Fixed foot of a floor-mounted welding robot, 3,000 a year, in spatter and dust. Datum: floor z=0, swivel axis x=y=0, cables leave toward −x.

Floor: four M16 on a 260 mm square; 12 mm dowels at (−98, ±136). Swivel reducer: face at z=78, in a 112 mm pilot 4 deep; nine M10 from below on an 84 circle (60°, 180°, 300° and 27° either side of each); 8 mm dowel at (47, 0). Its 128 mm case turns from z=84. A turning skirt, about 300 across, starts at z=149.

Cables loop between radii 105 and 135 above z=25, clipped by an M6 at radius 99, 130°, z=24. A 20 mm stop pin at (−166, 0) is gripped from z=94 to 127. Connector plate at x=−242: M5 at y=±128, z=16, 65, 114. Earth: M6 at (−231, −78), (−229, −18), and y=106, z=36 facing back.

Loads: 1,900 N m tilting, 1,250 N m about the axis.

The tilting moment has to run from a 112 mm reducer seat out to anchors 260 mm apart, with a cable loop in between. That suggests a pedestal standing in a drum, and the shape suits sand-cast iron on two cores: stiff, cheap, and heavy where weight does no harm.

The pedestal is hollow, so the nine reducer screws go in from below. Near the top of the hollow it is a ring of about 142 x 113 mm, with a section modulus of 168,000 mm³: 1,900,000 / 168,000 = 11 MPa. A floor 16 mm thick carries the moment on to the sole.

The well's wall stands at radius 142, clear of the loop, and a tunnel leads to the connector box behind. The main machined faces carry 3 mm of stock. The stop pin's seat is reamed in a thick boss, with a 10 mm hole under it for driving out a bent pin. Eight 8 mm holes drain the well.

The model, in FreeCAD:

```python
"""Base."""

import math

import FreeCAD as App
import Part
from FreeCAD import Vector

CENTRE = (0, 0)
DRAFT = 1.5
STOCK = 3  # on machined faces of the large castings
LEAD_IN = 0.6
DRILL_POINT = 140
PITCH = {5: 0.8, 6: 1}
CLEARANCE = {10: 11, 16: 18}
COUNTERBORE = {10: 17.5, 16: 33}


def way(side):
    return 1 if side[0] == "+" else -1


def spot(side, point, level):
    """A point in space from its level along the side's axis and its other two coordinates, in the order x, y, z."""
    a, b = point
    return Vector(*{"X": (level, a, b), "Y": (a, level, b), "Z": (a, b, level)}[side[-1]])


def polar(radius, angle, centre=CENTRE):
    return (centre[0] + radius * math.cos(math.radians(angle)), centre[1] + radius * math.sin(math.radians(angle)))


def ring(diameter, angles, centre=CENTRE, turn=0):
    """Points on a bolt circle: a count of evenly spaced ones, or a list of angles."""
    if isinstance(angles, int):
        angles = [360 * k / angles for k in range(angles)]
    return [polar(diameter / 2, angle + turn, centre) for angle in angles]


def frame(a0, a1, b0, b1, radius):
    """The corners of a rounded rectangle."""
    return [(a0, b0, radius), (a1, b0, radius), (a1, b1, radius), (a0, b1, radius)]


def bends(side, corners, level, inset=0):
    """Start, middle and end of each corner (a, b, radius) of an outline that runs anticlockwise."""
    points, found = [Vector(a, b, 0) for a, b, _ in corners], []
    for k, (_, _, radius) in enumerate(corners):
        into = (points[k] - points[k - 1]).normalize()
        out = (points[(k + 1) % len(points)] - points[k]).normalize()
        turn = math.atan2(into.cross(out).z, into.dot(out))
        hand = math.copysign(1, turn)
        inward = Vector(-into.y - out.y, into.x + out.x, 0).normalize()
        corner = points[k] + inward * (inset / math.cos(turn / 2))
        radius = max(radius - hand * inset, min(radius, 2))
        leg, sag = radius * math.tan(abs(turn) / 2), radius * (1 / math.cos(turn / 2) - 1)
        found.append([spot(side, (p.x, p.y), level)
                      for p in (corner - into * leg, corner + inward * (hand * sag), corner + out * leg)])
    return found


def outline(side, corners, level, inset=0):
    """The face inside an outline of straights and arcs."""
    arcs = bends(side, corners, level, inset)
    edges = []
    for before, arc in zip(arcs[-1:] + arcs, arcs):
        edges.append(Part.makeLine(before[2], arc[0]))
        if (arc[2] - arc[0]).Length > 1e-6:
            edges.append(Part.Arc(*arc).toShape())
    return Part.Face(Part.Wire(edges))


def facing(face, outward):
    """The face, turned so that its normal looks outward."""
    u0, u1, v0, v1 = face.ParameterRange
    if face.normalAt((u0 + u1) / 2, (v0 + v1) / 2).dot(outward) < 0:
        face.reverse()
    return face


def slab(side, corners, start, end, edge=0, draft=DRAFT):
    """An outline raised with draft from one level to another, its far edge rounded."""
    axis = spot(side, CENTRE, 1)
    rise = axis * (end - start)
    if draft:
        inset = abs(end - start) * math.tan(math.radians(draft))
        near, far = bends(side, corners, start), bends(side, corners, end, inset)
        faces = [facing(outline(side, corners, start), rise * -1), facing(outline(side, corners, end, inset), rise)]
        for k in range(len(corners)):
            arc = Part.Arc(*near[k]).toShape()
            angle = math.degrees(arc.LastParameter - arc.FirstParameter)
            corner = Part.makeLine(near[k][0], far[k][0]).revolve(arc.Curve.Center, arc.Curve.Axis, angle)
            faces.append(facing(corner, (near[k][2] - near[k][0]).cross(axis)))
            wall = Part.Face(Part.makePolygon([near[k - 1][2], near[k][0], far[k][0], far[k - 1][2], near[k - 1][2]]))
            faces.append(facing(wall, (near[k][0] - near[k - 1][2]).cross(axis)))
        solid = Part.Solid(Part.Shell(faces))
    else:
        solid = outline(side, corners, start).extrude(rise)
    if edge:
        solid = solid.makeFillet(edge, [e for e in solid.Edges if abs(e.CenterOfMass.dot(axis) - end) < 1e-6])
    return solid


def turned(side, profile, centre=CENTRE):
    """A profile of (radius, level) or (radius, level, fillet) revolved about the side's axis."""
    axis = spot(side, CENTRE, 1)
    across = spot(side, (1, 0), 0)
    solid = outline("Y", [(*p, 0)[:3] for p in profile], 0).revolve(Vector(0, 0, 0), Vector(0, 0, 1), 360)
    solid.Placement = App.Placement(spot(side, centre, 0), App.Rotation(across, axis.cross(across), axis, "ZXY"))
    return solid


def boss(side, point, diameter, start, end, edge=1):
    """A round boss with draft; the diameter is that of its end."""
    root = diameter / 2 + abs(end - start) * math.tan(math.radians(2 * DRAFT))
    return turned(side, [(0, start), (root, start), (diameter / 2, end, edge), (0, end)], point)


def bore(side, at, d, top, floor, fit=False):
    """A round recess from top to floor; one with a fit (IT7) has a lead-in."""
    r, lead = d / 2, LEAD_IN * fit
    mouth = [(r, top - way(side) * lead), (r + lead, top)] if lead else [(r, top)]
    return [turned(side, [(0, floor), (r, floor), *mouth, (0, top)], at)]


def pocket(side, corners, top, floor):
    """All that stands above floor inside an outline is milled away."""
    return [slab(side, corners, floor, top, draft=0)]


def holes(side, points, d, top, floor, kind="drill"):
    """Holes whose full diameter runs from top to floor. kind: drill, flat (counterbore, spot face), ream or tap."""
    # The drill's diameter, and how far past the floor its full diameter goes.
    drill, past = d, 0
    if kind == "tap":
        drill, past = round(d - PITCH[d], 2), 3 * PITCH[d]
    elif kind == "ream":
        drill, past = d - 0.3, 1
    point = 0 if kind == "flat" else drill / 2 / math.tan(math.radians(DRILL_POINT / 2))
    down = -way(side)
    profile = [(0, top), (d / 2, top), (d / 2, floor)]
    if past:
        profile += [(drill / 2, floor), (drill / 2, floor + down * past)]
    profile.append((0, floor + down * (past + point)))
    return [turned(side, profile, p) for p in points]


class Screws:
    """Socket screws whose heads look toward side and bear at seat; their thread starts at face."""

    def __init__(self, size, length, side, points, seat, face):
        self.size = size
        self.length = length
        self.side = side
        self.points = points
        self.seat = seat
        self.face = face

    def tapped(self):
        tip = self.seat - way(self.side) * self.length
        return holes(self.side, self.points, self.size, self.face, tip - way(self.side) * 2.5 * PITCH[self.size], "tap")

    def cleared(self):
        return holes(self.side, self.points, CLEARANCE[self.size], self.seat, self.face - way(self.side) * 0.5)

    def sunk(self, top):
        return holes(self.side, self.points, COUNTERBORE[self.size], top, self.seat, "flat")

    def faced(self, d):
        return holes(self.side, self.points, d, self.face + 4 * way(self.side), self.face, "flat")


def new_edges(whole, *parts):
    """The edges along which the parts of a whole meet."""
    old = Part.Compound([e for part in parts for e in part.Edges])
    return [e for e in whole.Edges
            if Part.Vertex(e.valueAt((e.FirstParameter + e.LastParameter) / 2)).distToShape(old)[0] > 1e-3]


# Two-stage cycloidal reducer
CRANKS = (0, 120, 240)
REDUCER_CARRIER = 112
CARRIER_CIRCLE = 84
CARRIER_ANGLES = [c + 60 + a for c in CRANKS for a in (-27, 0, 27)]
DOWEL_RADIUS = 47
CARRIER_PIN = (8, 24)
FOOT, FOOT_HEIGHT, ANCHOR_SQUARE = 300, 20, 260
DRUM, DRUM_TOP, DRUM_WALL = 304, 147, 8
BOX_BACK, BOX_FRONT, BOX_WIDTH, BOX_NECK, BOX_TOP = -242, -172, 290, 212, 128
BOX_PLAN = [(BOX_BACK - 5, -BOX_WIDTH / 2, 12), (BOX_FRONT, -BOX_WIDTH / 2, 12), (BOX_FRONT, -BOX_NECK / 2, 22),
            (-60, -BOX_NECK / 2, 8), (-60, BOX_NECK / 2, 8), (BOX_FRONT, BOX_NECK / 2, 22), (BOX_FRONT, BOX_WIDTH / 2, 12),
            (BOX_BACK - 5, BOX_WIDTH / 2, 12)]
BOX_MOUTH = frame(-118, 118, 19, 111, 14)
SWIVEL_SEAT, PILOT_DEPTH, PEDESTAL_ROOF, SOLE_RELIEF = 78, 4, 58, 5
BASE_FLOOR = SOLE_RELIEF + 16  # the floor takes the robot's tilting moment from the pedestal to the sole
BOX_ROOM, BOX_TUNNEL = frame(-134, 134, 9, 120, 14), frame(-94, 94, BASE_FLOOR, 102, 14)
WELL_RADIUS = DRUM / 2 - DRUM_WALL - 2
STOP_AT = (-166, 0)
STOP_D = 20
STOP_FOOT = 94
CLIP_LEG, CLIP_BAND = 24, 1
TRUNK_RADIUS = 123
BASE_CLIP_ANGLE = 130
TERMINAL_THICK = 1
BOX_EARTH_FACE = -194
EARTH_PADS, PAD_TOP = [(-231, -78), (-229, -18)], BOX_TOP + 3
ANCHORS = Screws(16, 50, "+Z", [(x * ANCHOR_SQUARE / 2, y * ANCHOR_SQUARE / 2) for x in (1, -1) for y in (1, -1)],
                 FOOT_HEIGHT - 1.5, 0)
SWIVEL_CARRIER = Screws(10, 35, "-Z", ring(CARRIER_CIRCLE, CARRIER_ANGLES), PEDESTAL_ROOF, SWIVEL_SEAT)
PANEL = 4
PANEL_FACE = BOX_BACK - PANEL
CONNECTOR_PLATE_SCREWS = Screws(5, 12, "-X", [(y, z) for y in (-128, 128) for z in (16, 65, 114)], PANEL_FACE, BOX_BACK)
EARTH_SCREWS = Screws(6, 10, "+Z", EARTH_PADS, PAD_TOP, PAD_TOP)
BOX_EARTH_SCREWS = Screws(6, 10, "-X", [(106, 36)], BOX_EARTH_FACE - TERMINAL_THICK, BOX_EARTH_FACE)
BASE_CLIP_SCREWS = Screws(6, 10, "+Z", [polar(TRUNK_RADIUS - CLIP_LEG, BASE_CLIP_ANGLE)],
                          BASE_FLOOR + 3 + CLIP_BAND, BASE_FLOOR + 3)
BASE_DRAINS = holes("-Z", ring(216, 8, turn=22.5), 8, SOLE_RELIEF - 1, BASE_FLOOR + 1)
FLOOR_DOWELS = [(-98, -136), (-98, 136)]  # 12 H7
BASE_CUTS = [
    pocket("-Z", frame(-320, 225, -175, 175, 35), -STOCK - 1, 0),  # sole
    SWIVEL_CARRIER.sunk(PEDESTAL_ROOF - 6), SWIVEL_CARRIER.cleared(),
    bore("+Z", CENTRE, DRUM + 8, DRUM_TOP + STOCK + 1, DRUM_TOP),  # rim
    bore("+Z", CENTRE, 140, SWIVEL_SEAT + PILOT_DEPTH + STOCK + 1, SWIVEL_SEAT + PILOT_DEPTH),  # pedestal top
    bore("+Z", CENTRE, REDUCER_CARRIER, SWIVEL_SEAT + PILOT_DEPTH, SWIVEL_SEAT, fit=True),  # carrier seat
    ANCHORS.sunk(FOOT_HEIGHT + 5), holes("-Z", ANCHORS.points, CLEARANCE[16], 0, FOOT_HEIGHT + 1),
    holes("-Z", FLOOR_DOWELS, 12, 0, FOOT_HEIGHT + 3, "ream"),
    holes("+Z", [polar(DOWEL_RADIUS, 0)], CARRIER_PIN[0], SWIVEL_SEAT, SWIVEL_SEAT - CARRIER_PIN[1] / 2, "ream"),  # dowel seat
    holes("+Z", [STOP_AT], 26, DRUM_TOP - 8, BOX_TOP - 1, "flat"),  # stop pin face
    holes("+Z", [STOP_AT], STOP_D, BOX_TOP - 1, STOP_FOOT, "ream"),  # stop pin seat
    holes("+Z", [STOP_AT], 10, STOP_FOOT, STOP_FOOT - 10),  # drift hole
    EARTH_SCREWS.faced(30), EARTH_SCREWS.tapped(),
    BASE_CLIP_SCREWS.faced(20), BASE_CLIP_SCREWS.tapped(),
    pocket("-X", frame(-220, 220, -30, 160, 35), BOX_BACK - 7, BOX_BACK),  # connector face
    CONNECTOR_PLATE_SCREWS.tapped(), BOX_EARTH_SCREWS.faced(18), BOX_EARTH_SCREWS.tapped(),
]


def base_skin():
    drum = turned("Z", [(0, -STOCK), (DRUM / 2 + 1, -STOCK), (DRUM / 2 - 2, DRUM_TOP + STOCK), (0, DRUM_TOP + STOCK)])
    box = slab("Z", BOX_PLAN, -STOCK, BOX_TOP, 4)
    body = drum.fuse(box).removeSplitter()
    body = body.makeFillet(10, new_edges(body, drum, box))
    foot = slab("Z", frame(-FOOT / 2 - 40, FOOT / 2, -FOOT / 2, FOOT / 2, 16), -STOCK, FOOT_HEIGHT, 3)
    skin = body.fuse(foot).removeSplitter()
    skin = skin.makeFillet(6, new_edges(skin, body, foot))
    pads = [
        slab("Z", frame(-32, 32, -FOOT / 2 - 5, FOOT / 2 + 5, 4), -STOCK, FOOT_HEIGHT - 1, 2),  # datum pads
        slab("Z", frame(120, 156, -42, 42, 6), -STOCK, 92, 2),  # pad for the rating plate
    ]
    for x, y in EARTH_PADS:
        pads.append(slab("Z", frame(x - 8, x + 8, y - 12, y + 12, 3), BOX_TOP - 5, PAD_TOP + 2))
    for x, y in FLOOR_DOWELS:
        pads.append(slab("Z", frame(x - 13, x + 20, y - 10, y + 10, 5), FOOT_HEIGHT - 5, FOOT_HEIGHT + 2, 1))
    for pad in pads:
        skin = skin.fuse(pad).removeSplitter()
    return skin


def base_rooms():
    """The well in which the harness loop rolls, with its tunnel to the connector box, and the hollow under the pedestal."""
    top = SWIVEL_SEAT + PILOT_DEPTH + STOCK
    well = turned("Z", [(0, SWIVEL_SEAT + STOCK), (52, SWIVEL_SEAT + STOCK), (53, top), (66, top, 3), (76, BASE_FLOOR, 10),
                        (WELL_RADIUS, BASE_FLOOR, 8), (WELL_RADIUS, DRUM_TOP + 30), (0, DRUM_TOP + 30)])
    well.rotate(Vector(0, 0, 0), Vector(0, 0, 1), 180)  # its seam opens into the tunnel
    for room in (slab("X", BOX_TUNNEL, -100, BOX_BACK + 30, draft=0),
                 slab("X", BOX_MOUTH, BOX_BACK - 40, BOX_BACK + 20, draft=0),
                 slab("X", BOX_ROOM, BOX_BACK + 17, BOX_FRONT - 12, 8, draft=0)):
        well = well.fuse(room).removeSplitter()
    for stud in (boss("X", BOX_EARTH_SCREWS.points[0], 15, BOX_FRONT - 8, BOX_EARTH_FACE - 2),
                 boss("Z", BASE_CLIP_SCREWS.points[0], 15, SOLE_RELIEF, BASE_CLIP_SCREWS.face + 2),
                 boss("Z", STOP_AT, 42, BOX_TOP, STOP_FOOT - 8, 5)):
        well = well.cut(stud).removeSplitter()
    hollow = turned("Z", [(0, -30), (126, -30), (124, SOLE_RELIEF, 3), (61, SOLE_RELIEF, 6), (56, PEDESTAL_ROOF - 2, 4),
                          (0, PEDESTAL_ROOF - 2)])
    return [well, hollow]


base = base_skin().cut(base_rooms()).removeSplitter()
for cut in [BASE_DRAINS, *BASE_CUTS]:
    base = base.cut(cut)

result = base
Part.show(result)
```
